Lower half of the hub that ties two folding blades to a drone motor. Datum: the motor's top face, on its axis.

- Motor: a 25.96 mm pilot, 3 mm high, and four M5 threads at (±19, ±11). A 23 mm washer and screw head above the pilot must stay reachable.
- Blades: pivots at x ±50. Each eye is 42 mm across and 13.8 mm thick, between two 1 mm washers of 34 mm. Blades fold 90° back and 100° forward.
- Pivot screws: 10 mm shoulder, then 8 mm of M8 thread, entering from above through a 6 mm cover plate that the M5 screws also hold.
- A 22 x 2 mm O-ring under each lower washer must be squeezed about 20%, so the blades stay where they are put.
- Each blade pulls 8.9 kN outward at 2,700 rpm and lifts 300 N.
- Field use, hosed daily; 4,000 a year.

Two blades pull 8.9 kN each in opposite directions, so the piece is a straight bar between the pivots. It is milled from flat 7075-T6 in two set-ups, then tumbled and painted.

The bar is 136 x 36 mm with an 11 mm floor. A middle block 54 mm long rises to 27 mm. That leaves a 16 mm gap under the cover plate: 13.8 for the eye, 2 for washers and 0.2 of float. The block ends 2 mm short of the round eyes, so they can turn.

Each pivot hole is 10 mm for the top 3 mm, so the screw's shoulder bears here as well as in the plate, and M8 below. With half the pull in this piece, the section beside the motor bore carries 4.5 kN / 270 mm² = 17 MPa; bending from lift comes on top and is to be tested.

A groove 1.4 mm deep leaves the O-ring 1.6 mm of height. Its inner wall, 22.4 mm across, stretches the ring so that it stays in. The 26 mm bore runs right through, for the motor's screw.

CAD program (OpenSCAD, mm):

```openscad
// Blade clamp.

$fn = 96;

PILOT_D = 26;
HUB_SCREWS = [for (x = [-19, 19], y = [-11, 11]) [x, y]];
CLAMP_LENGTH = 136;
CLAMP_WIDTH = 36;
CLAMP_FLOOR = 11;
CLAMP_BLOCK = 54;
BLADE_PIVOT = 50;
BLADE_PIN_D = 10;
BLADE_THREAD = 8;
BLADE_EYE = 13.8;
BLADE_WASHER = 1;
BLADE_PIN_SEAT = 3;
FRICTION_GROOVE = 2.5;
FRICTION_DEPTH = 1.4;
BLADE_FLOAT = 0.2;
FRICTION_TRACK = 24.9;  // the groove's inner wall stretches the ring by 2%, so that it stays in when a blade is changed
CLAMP_GAP = round(BLADE_EYE + 2 * BLADE_WASHER + BLADE_FLOAT);
CLEAR = 5.5;  // M5
LEAD_IN = 0.5;
SIDES = [1, -1];

top = CLAMP_FLOOR + CLAMP_GAP;
eps = 0.01;

module ring(bore, outside, height) {
    linear_extrude(height)
        difference() {
            circle(d = outside);
            circle(d = bore);
        }
}

module body() {
    linear_extrude(CLAMP_FLOOR)
        hull()
            for (side = SIDES)
                translate([side * (CLAMP_LENGTH - CLAMP_WIDTH) / 2, 0])
                    circle(d = CLAMP_WIDTH);
    translate([-CLAMP_BLOCK / 2, -CLAMP_WIDTH / 2, 0])
        cube([CLAMP_BLOCK, CLAMP_WIDTH, top]);
}

module hub_holes() {
    translate([0, 0, -eps])
        cylinder(d = PILOT_D, h = top + 2 * eps);
    for (at = HUB_SCREWS)
        translate([at[0], at[1], -eps])
            cylinder(d = CLEAR, h = top + 2 * eps);
    // 45 degree lead-in of the pilot bore
    translate([0, 0, -eps])
        cylinder(r1 = PILOT_D / 2 + LEAD_IN + eps, r2 = PILOT_D / 2 + LEAD_IN - 1, h = 1 + eps);
}

module blade_seat() {
    translate([0, 0, CLAMP_FLOOR - BLADE_PIN_SEAT])
        cylinder(d = BLADE_PIN_D, h = BLADE_PIN_SEAT + eps);
    translate([0, 0, -eps])
        cylinder(d = BLADE_THREAD, h = CLAMP_FLOOR + 2 * eps);
    translate([0, 0, CLAMP_FLOOR - FRICTION_DEPTH])
        ring(FRICTION_TRACK - FRICTION_GROOVE, FRICTION_TRACK + FRICTION_GROOVE, FRICTION_DEPTH + eps);
}

difference() {
    body();
    hub_holes();
    for (side = SIDES)
        translate([side * BLADE_PIVOT, 0, 0])
            blade_seat();
}
```
